- Back and floor of an open pocket on a lifter's handlebar, in which the operator parks the hoist's pendant.
- Pendant: 70 wide, 55 deep, about 1 kg, dropped in from above many times a day.
- Handlebar: steel tube of 25, running across behind the pocket. Its axis is 12.5 behind the pocket's back face and 74 above its underside. The pocket's top leans 9.5° away from the operator.
- A second sheet wraps round sides and front: 79 wide inside, 135 high, with its inner front face 64.5 ahead of the back face. Its inside bends have a radius of 1.5.
- Steel neighbours, painted together; wet yard.
- 300 a year.

Back and floor come from one strip with a single bend, so the pendant drops onto folded metal and not onto a weld. DC01 of 1.5 mm folds tightly, welds to the steel bar and is ample for 1 kg.

The strip is 79 wide and fills the wrap, which leaves 9 mm beside the pendant. The floor runs 64.5 forward to the front wall. The back is 135 high, level with the wrap, and passes well above and below the bar, so there is room for a weld along both sides of the contact.

The floor's two front corners are rounded by 1.5 to sit in the wrap's inside bends. The blank is laser cut with these corners and its drains and folded once on the press brake, with an inside radius of 1.5.

The pocket is open to the rain, and on a closed floor the water would stand round the pendant. So each side edge of the floor has two half-round notches of radius 6, centred 14 from the front edge and 14 from the back face. Holes further in would lie under the pendant. At the edges, its 9 mm of play always leaves the notches on one side open by 4.5 or more.

The floor falls 9.5° toward the back, but toward the front when the empty lifter hangs handle down, so there are notches near both ends. Less than 1 mm of water stays along the lower end. The notches stop 5 short of the bend, so that folding doesn't distort them, and the weld to the wrap leaves them open.

The part in OpenSCAD (millimetres):

```openscad
// Holder back.

$fn = 96;

HOLDER_W = 82;
HOLDER_D = 66;
HOLDER_H = 135;
SHEET = 1.5;
DRAIN_R = 6;
DRAIN_INSET = 14;  // from the back face and from the front edge

half = HOLDER_W / 2 - SHEET;
eps = 0.01;

// Points of an arc around c, from angle a to angle b.
function arc(c, r, a, b, steps = $fn / 4) =
    [for (i = [0:steps]) let (t = a + (b - a) * i / steps) c + r * [cos(t), sin(t)]];

// The section of the bent sheet: a floor and an upright back.
module folded(thickness = SHEET, radius = SHEET) {
    outer = radius + thickness;
    centre = [-outer, outer];
    polygon(concat(
        [[SHEET - HOLDER_D, 0]],
        arc(centre, outer, 270, 360),
        [[0, HOLDER_H], [-thickness, HOLDER_H]],
        arc(centre, radius, 360, 270),
        [[SHEET - HOLDER_D, thickness]]
    ));
}

// What a fillet takes off the front right corner of the floor.
module corner_cut(r) {
    translate([half - r, SHEET - HOLDER_D + r, -eps])
        linear_extrude(SHEET + 2 * eps)
            difference() {
                translate([0, -r - eps]) square(r + eps);
                circle(r);
            }
}

// Half-round drains in the right edge of the floor, where the pendant can't cover both sides' at once.
module drains() {
    for (y = [-DRAIN_INSET, SHEET - HOLDER_D + DRAIN_INSET])
        translate([half, y, -eps])
            cylinder(h = SHEET + 2 * eps, r = DRAIN_R);
}

module holder_back() {
    difference() {
        rotate([90, 0, 90])
            linear_extrude(2 * half, center = true)
                folded();
        for (side = [0, 1])
            mirror([side, 0, 0]) {
                corner_cut(SHEET);
                drains();
            }
    }
}

holder_back();
```
